Two posts of 50 mm square tube with 3 mm walls stand beside a sack conveyor and carry a flattening drum. M10 bolts go right through them, two to hold each post and one for the drum's pivot. Tightened on the bare tube, they would squash it.

- The clamping force must not rest on the tube's walls.
- Clamping force: about 27 kN a bolt.
- It must stay in place when the bolt is out.
- Both ends finish level with the post's sides, 50 mm apart.
- Three to a post, 720 a year.

The bolt's force has to run through solid metal from one side of the post to the other. A piece of thick-walled S235 tube does that: 20 mm outside with a 4.5 mm wall. Its ring of 219 mm² carries 27 kN at 123 MPa, about half of yield.

The bore of 11 mm lets an M10 bolt through with 1 mm to spare.

Each sleeve is sawn to 50 mm, the post's full width, so its ends lie level with the outer faces and the bolted parts bear on the sleeve. It sits in holes through both walls and is welded in, which keeps it there when the bolt is drawn.

As stock tube, it needs only a saw cut and deburring. Boring the same ring from solid bar would add work for nothing.

CAD program (build123d, mm):

```python
"""Post sleeve."""

from collections import namedtuple
from functools import cache
from build123d import *

Tube = namedtuple("Tube", "w h wall r")
DRUM_POST_TUBE = Tube(50, 50, 3, 6)
SLEEVE_D = 20
SLEEVE_WALL = 4.5
CUT = Mode.SUBTRACT


def shell(d, wall, length):
    with BuildPart() as pipe:
        with BuildSketch():
            Circle(d / 2)
            Circle(d / 2 - wall, mode=CUT)
        extrude(amount=length)
    return pipe.part


@cache
def make_post_sleeve():
    return shell(SLEEVE_D, SLEEVE_WALL, DRUM_POST_TUBE.w)


result = make_post_sleeve()
```
